A hand-launched glider has a two-blade folding propeller, 290 mm across, that turns clockwise seen from behind at up to 11,000 rpm and should advance about 180 mm a turn. Each blade swings on a 3 mm plain pin, 32 mm from the shaft's axis and square to both shaft and blade, between fork cheeks 8.2 mm apart; the fork's floor lies 5 mm inboard of the pin and must stop the blade when it stands straight out, while it folds aft by about 85°. At full speed the blade pulls on its pin with about 640 N, and it meets grass at landings; 4,000 are needed a year.

The pull of 640 N decides the root and the air decides the rest. Nylon with 30% glass is strong and tough enough, and moulding repeats the twisted shape at 4,000 a year.

The root is 8 mm wide with a 3.1 mm hole, so the pin bears on it with 640 / (3 × 8) = 27 MPa. One quarter of the eye is a square heel that meets the fork's floor when the blade is open. The rest is round, 4.7 mm in radius, and clears the floor by 0.3 mm as the blade folds.

Outboard, the twist follows a constant pitch of 178 mm: about 21° at 74 mm radius, where the chord is widest at 23 mm, and 11° at the tip. The sections have 4% camber, and the trailing edge is 0.6 mm thick so that it fills.

The model, in CadQuery:

```python
"""Blade. Its pivot is X; it reaches out along Y and folds toward Z. It turns clockwise, seen from behind. Blades are paired by mass."""

import math
import cadquery as cq

PIVOT_R = 32
BLADE_ROOT = 8
EYE_R = 5
PIVOT_HOLE = 3.1
BLADE = [(36, 7.6, 4.4, 0), (44, 11, 3.8, 1), (56, 18, 3, 2.5), (74, 23, 2.5, 3.5), (95, 22, 2.2, 3.5), (118, 17, 1.9, 3), (136, 11, 1.7, 2), (145, 5, 1.5, 1.5)]  # radius, chord, thickness, lead
BLADE_PITCH = 178
BLADE_CAMBER = 0.04
BLADE_EDGE = 0.6
SHARES = [(1 - math.cos(math.pi * k / 12)) / 2 for k in range(13)]


def between(rows, at):
    """The row at a station, on curves that pass through the given rows and never overshoot them."""
    k = max(i for i in range(len(rows) - 1) if i == 0 or rows[i][0] <= at)

    def slope(i):
        rates = [[(b - a) / (rows[j + 1][0] - rows[j][0]) for a, b in zip(rows[j], rows[j + 1])] for j in (max(i - 1, 0), min(i, len(rows) - 2))]
        return [2 * p * q / (p + q) if p * q > 0 else 0 for p, q in zip(*rates)]

    h = rows[k + 1][0] - rows[k][0]
    t = (at - rows[k][0]) / h
    return [(1 + 2 * t) * (1 - t) ** 2 * a + t * (1 - t) ** 2 * h * p + t * t * (3 - 2 * t) * b + t * t * (t - 1) * h * q
            for a, b, p, q in zip(rows[k], rows[k + 1], slope(k), slope(k + 1))]


def swell(s):
    """Thickness of a four-digit aerofoil at the share s of its chord: 1 at its thickest."""
    return 10 * (0.2969 * math.sqrt(s) - 0.126 * s - 0.3516 * s ** 2 + 0.2843 * s ** 3 - 0.1036 * s ** 4)


def blade_frame(radius):
    """The blade's section lies in this plane, twisted to its pitch."""
    lead = between(BLADE, radius)[3]
    twist = math.degrees(math.atan(BLADE_PITCH / (2 * math.pi * radius))) * min(max(radius - BLADE[0][0], 0) / 20, 1)
    return cq.Location((0, radius - PIVOT_R, -lead), (0, 1, 0), twist)


def blade_section(radius):
    """An aerofoil with a nearly flat face: its nose points along X, its back along -Z. The camber fades out into the root."""
    _, chord, thick, _ = between(BLADE, radius)
    grown = min((radius - BLADE[0][0]) / 20, 1)
    edge = BLADE_EDGE + (1 - grown) * thick / 3
    camber = lambda s: grown * BLADE_CAMBER * chord * (1 - ((s - 0.4) / (0.4 if s < 0.4 else 0.6)) ** 2)
    half = lambda s: (thick * swell(s) + (edge * (1 - swell(s)) if s > 0.3 else 0)) / 2
    back, face = ([cq.Vector(chord * (0.5 - s), 0, way * half(s) - camber(s)) for s in SHARES] for way in (-1, 1))
    outline = cq.Edge.makeSpline(back[:0:-1] + face, parameters=list(range(25)))
    return cq.Wire.assembleEdges([outline, cq.Edge.makeLine(face[-1], back[-1])]).moved(blade_frame(radius))


sections = [blade_section(BLADE[0][0] + (BLADE[-1][0] - BLADE[0][0]) * k / 12) for k in range(13)]

eye = EYE_R - 0.3
root = (
    cq.Workplane("YZ")
    .moveTo(0, -eye)
    .threePointArc((eye * math.sqrt(0.5), eye * math.sqrt(0.5)), (-eye, 0))
    .lineTo(-(EYE_R - 0.05), 0)  # the heel
    .lineTo(-(EYE_R - 0.05), -eye)
    .close()
    .extrude(BLADE_ROOT / 2, both=True)
)
neck = (
    cq.Workplane("YZ")
    .polyline([(0, -4), (7, -2.7), (7, 2.5), (0, 4)])
    .close()
    .extrude(BLADE_ROOT / 2, both=True)
)
pivot_hole = cq.Workplane("YZ").circle(PIVOT_HOLE / 2).extrude(10, both=True)

result = (
    root.union(neck)
    .union(cq.Workplane(obj=cq.Solid.makeLoft(sections)))
    .cut(pivot_hole)
)
```
